Three processor-type chips sit in a row on a card, and each needs its own heat sink: 9,000 a year. Each chip gives off 15 W, is 35 mm square and must stay under 105 °C. Air at 3 m/s flows along the row. It enters the card at 40 °C and leaves up to 15 K warmer.

Take the chip's centre as datum, with x along the air. A soft pad on the chip puts your underside 4 mm above the board. The next chip's centre is 60.6 mm away in x. Nothing may rise more than 16 mm above the board.

Two sprung push pins hold the sink down, through board holes at (23, 21) and (-23, -21) mm. Their barbs are 3.44 mm across and enter from above, their springs are 4.6 mm in diameter and their heads 5.6 mm. The springs sit on a face 2 mm above your underside.

Air comes from one side only, so straight fins along x suit it, and those can be extruded. The sink is sawn from a 6063 profile, milled at the corners, drilled and tumbled.

At 52.5 mm square it leaves 8.1 mm to the next one. The base is 2 mm thick, which sets the springs' seat. Sixteen fins, 1 mm thick and 7 mm high, stand at 3.2 mm pitch. The gaps are 2.2 mm wide, a depth of 3.2 times the width, which the tongues of an extrusion die can stand. The top lies 13 mm above the board.

At each corner the fins are milled away down to the base, beyond x 19.1 and y 15.3. The pins' heads then clear the fin ends by 1.1 mm. The holes are 3.5 mm, so the barbs pass. All four corners are drilled alike, and the pins use two.

I estimate about 100 °C for the last chip in the air stream. That margin is small and has to be tested.

CAD program (CadQuery, mm):

```python
"""Large heat sink."""

import cadquery as cq

SINK, SINK_R, SINK_BASE, SINK_FINS = 52.5, 1.5, 2, (16, 3.2, 1, 7)  # fins: number, pitch, thickness, height
SINK_HOLE_D, SINK_HOLE_X, SINK_HOLE_Y, SINK_CORNER = 3.5, 23, 21, (19.1, 15.3)

count, pitch, thick, high = SINK_FINS

base = (
    cq.Workplane("XY")
    .box(SINK, SINK, SINK_BASE, centered=(True, True, False))
    .edges("|Z")
    .fillet(SINK_R)
    .faces(">Z")
    .workplane(origin=(0, 0, SINK_BASE))
    .rarray(2 * SINK_HOLE_X, 2 * SINK_HOLE_Y, 2, 2)
    .hole(SINK_HOLE_D)
)

corners = (
    cq.Workplane("XY", origin=(0, 0, SINK_BASE))
    .rarray(2 * SINK_CORNER[0] + 12, 2 * SINK_CORNER[1] + 12, 2, 2)
    .rect(12, 12)
    .extrude(12)
)

fins = (
    cq.Workplane("XY", origin=(0, 0, SINK_BASE))
    .rarray(1, pitch, 1, count)
    .rect(SINK, thick)
    .extrude(high)
    .cut(corners)
)

result = base.union(fins)
```
